Each of a motor's twelve teeth needs a winding that gives at least 500 ampere-turns at 14 A and loses no more than 12 W at 100 °C. To keep the voltage down at top speed, it may have 42 turns at most. It goes round a plastic former 19.3 mm wide and 30.3 mm long, between flanges 65.1 and 81.4 mm from the motor's axis. At the rear, a notch 12 mm wide in the middle of the outer flange, as deep as the former's end face, lets the wire through. Neighbouring coils meet at planes 15° either side of the tooth, with 0.25 mm of paper between them. Both ends must point to the rear, parallel to the motor's axis, and stop 27.4 mm from the tooth's mid-plane. One stands 84.6 mm out along the tooth and 3.5 mm to one side, the other 72 mm out and 17.8 mm to the other side. 18,000 a year.

Thirty-eight turns give 38 × 14 = 532 ampere-turns. The wire is enamelled copper, 1.6 mm bare and 1.7 mm over the enamel. A coil takes about 4.7 m, so 0.053 Ω at 100 °C and 14² × 0.053 = 10.4 W. With 1.4 mm wire the loss would be nearly 14 W.

The wire is wound under tension on the single tooth, in five layers at a pitch of 1.8 mm. That leaves room for the crossings from layer to layer, and varnish fills the rest. The slot narrows toward the axis, so the fifth layer is only part full and stays at the wide outer end.

The first layer's corners have a 3 mm centre-line radius. The start stands up behind the outer flange, and the finish runs straight out of the slot, so neither end has to cross the finished winding.

The part in CadQuery (millimetres):

```python
"""Stator coil."""

import math
import cadquery as cq

LAMINATIONS = 52
LAMINATION_T = 0.5
STACK = LAMINATIONS * LAMINATION_T
WIRE = 1.7  # over the enamel
WIRE_PITCH = 1.8  # with room for the crossings from layer to layer; varnish fills the rest
LAYER_CORNERS = (32, 32, 32, 32, 19)  # quarter turns that advance, layer by layer
COIL_START = 80.5
COIL_R = 3  # centre line of the first layer at a corner
COIL_CORNER = 7.55  # from the tooth's middle to the centre of that corner
START_POST = (84.6, -3.5)  # the coil's start stands up behind the yoke; its finish runs straight out of the slot
POST_R = 1.8
POST_TIP = -27.4


def winding_corners():
    """Each quarter turn of a coil: its corner (x, y, z), its radius, and how far it advances along the tooth."""
    layers = []  # the layer of the side before and after each corner, and the advance
    for layer, count in enumerate(LAYER_CORNERS):
        layers += [(layer, layer, WIRE_PITCH / 4 * (1 if layer % 2 else -1))] * count
        if layer + 1 < len(LAYER_CORNERS):
            layers.append((layer, layer + 1, 0))
    corners, x = [], COIL_START
    for i, (before, after, advance) in enumerate(layers):
        way_y, way_z = ((-1, -1), (-1, 1), (1, 1), (1, -1))[i % 4]
        beside, over = (before, after) if i % 2 else (after, before)
        y = way_y * (COIL_CORNER + COIL_R + beside * WIRE_PITCH)
        z = way_z * (STACK / 2 + COIL_R + over * WIRE_PITCH)
        corners.append(((x + advance / 2, y, z), COIL_R + (3 * before + after) / 4 * WIRE_PITCH, advance))
        x += advance
    return corners


LAST_CORNER = winding_corners()[-1]
FINISH_POST = (LAST_CORNER[0][0] + LAST_CORNER[2] / 2, LAST_CORNER[0][1])


def coil_corners():
    """The whole wire from the tip of its start post to the tip of its finish post."""
    turns = winding_corners()
    first_z = turns[0][0][2]
    start = [(*START_POST, first_z), (COIL_START, START_POST[1], first_z)]
    return [((*START_POST, POST_TIP), 0, 0), *[(point, POST_R, 0) for point in start], *turns, ((*FINISH_POST, POST_TIP), 0, 0)]


def coil_sides():
    """The wire's runs from corner to corner, without the advance that it makes in the corners."""
    corners = coil_corners()
    return [
        cq.Vector(b) - cq.Vector(a) - cq.Vector((step_a + step_b) / 2, 0, 0)
        for (a, _, step_a), (b, _, step_b) in zip(corners, corners[1:])
    ]


def coil_path():
    """The wire's centre line: each corner is two arcs that meet smoothly."""
    (tip, _, _), *corners, (last_tip, _, _) = coil_corners()
    headings, edges = [side.normalized() for side in coil_sides()], []
    end = cq.Vector(tip)
    for (point, radius, advance), before, after in zip(corners, headings, headings[1:]):
        shift, reach = cq.Vector(advance / 2, 0, 0), math.sqrt(2 * radius**2 + advance**2 / 2) - radius
        start = cq.Vector(point) - before * radius - shift
        edges.append(cq.Edge.makeLine(end, start))
        end = cq.Vector(point) + after * radius + shift
        middle = (start + before * reach + end - after * reach) * 0.5
        edges.append(cq.Edge.makeTangentArc(start, before, middle))
        edges.append(cq.Edge.makeTangentArc(middle, edges[-1].tangentAt(1), end))
    return cq.Wire.assembleEdges([*edges, cq.Edge.makeLine(end, cq.Vector(last_tip))])


result = (
    cq.Workplane("XY", origin=(*START_POST, POST_TIP))
    .circle(WIRE / 2)
    .sweep(coil_path(), transition="transformed")
)
```
